Four of these hold one pail by its rim; with three pails a robot, that is 3,600 a year.

Datum is the finger's pivot, 145 mm from the pail's axis: a 10 mm pin in a clevis with a 10 mm slot. Ninety millimetres inward, level with the pivot, a spool with a groove 24 mm high moves the finger. It drops 15 mm to release. The pail's rim has a radius of 147 mm and is 8 mm wide. Its underside lies 142 mm below the pivot, the lid's top 82 mm below.

A full pail weighs 21 kg. The spool can push with 1,700 N, shared by four fingers. Rims are often wet with product, and flakes of coating on the lids are not acceptable.

No coating may flake, so the finger is bare stainless steel. It is flat, and laser cutting from 9.53 mm plate gives the whole outline; only the 10 mm pivot hole is reamed. The plate leaves about 0.5 mm of play in the clevis.

The inner end is a round nose of 11.9 mm radius. It runs in the 24 mm groove with 0.2 mm of play. The hook reaches 6 mm under the rim, almost straight below the pivot. Each finger's 51 N therefore acts within 4 mm of the pivot and hardly turns it.

A drop of 15 mm over a 90 mm lever turns the finger by 9.6°, and the hook swings out about 24 mm, well clear of the rim.

The inner arm is 19 mm deep where it meets the leg. At 425 N it sees 425 × 62 / 573 = 46 MPa.

The part in build123d (millimetres):

```python
"""Finger."""

import math
from build123d import *

PLATE = 9.53
FINGER_PIVOT = 145
FINGER_NOSE = (55, 11.9)  # radius at which it runs in the spool, its own radius
PAIL_R = (126, 139, 147)
PAIL_BAND = 60
PAIL_DROP = 82


def level(z, x=0, y=0, way=1):
    """A level plane, looking up or down."""
    return Plane((x, y, z), x_dir=(1, 0, 0), z_dir=(0, 0, way))


def outline(points):
    """A face through corners (u, v) or (u, v, radius)."""
    spots, bends = [Vector(p[0], p[1]) for p in points], []
    for k, at in enumerate(spots):
        r = points[k][2] if len(points[k]) > 2 else 0
        back, on = (spots[k - 1] - at).normalized(), (spots[(k + 1) % len(spots)] - at).normalized()
        half = math.radians(back.get_angle(on)) / 2
        bends.append((at + back * (r / math.tan(half)), at + (back + on).normalized() * (r / math.sin(half) - r), at + on * (r / math.tan(half))) if r else (at,))
    return joined(bends)


def joined(bends):
    edges = []
    for bend, following in zip(bends, bends[1:] + bends[:1]):
        if len(bend) == 3:
            edges.append(Edge.make_three_point_arc(*bend))
        if (bend[-1] - following[0]).length > 1e-4:
            edges.append(Edge.make_line(bend[-1], following[0]))
    face = Face(Wire(edges))
    return face if face.normal_at().Z > 0 else -face


def rod(d, lo, hi, plane=Plane.XY):
    return Solid.make_cylinder(d / 2, hi - lo, plane.offset(lo))


def drilled(points, d, depth, plane, above=0):
    """The rooms of equal holes behind a face."""
    return [rod(d, -depth, above, Plane(plane.from_local_coords(p), plane.x_dir, plane.z_dir)) for p in points]


def cut(*rooms):
    """Takes rooms, or lists of them, out of the piece that is being built."""
    for room in rooms:
        add(room, mode=Mode.SUBTRACT)


def flat(face, t, *holes):
    """A cut plate; each entry of holes is (places, diameter)."""
    with BuildPart() as plate:
        extrude(face, amount=t, dir=(0, 0, 1))
        cut(*(drilled(points, d, t, level(t)) for points, d in holes))
    return plate.part


def finger_face():
    """About its pivot: x outward, y up. The hook reaches under the pail's rim."""
    nose, r, rim, hook = FINGER_NOSE[0] - FINGER_PIVOT, FINGER_NOSE[1], PAIL_R[2] - FINGER_PIVOT, -PAIL_DROP - PAIL_BAND
    with BuildSketch() as finger:
        add(outline([(nose, -7), (-28, -7, 8), (rim + 4, -42, 10), (rim + 0.05, hook, 0.6), (rim - 6, hook, 0.6), (rim - 6, hook - 5, 1), (rim + 2, hook - 11, 2), (rim + 14, hook - 11, 4), (36, -48, 14), (14, 12, 13), (-50, 12, 20), (nose + 22, 7, 20), (nose, 7)]))
        with Locations((nose, 0)):
            Circle(r)
    return finger.sketch.face()


result = flat(finger_face(), PLATE, ([(0, 0)], 10))
```
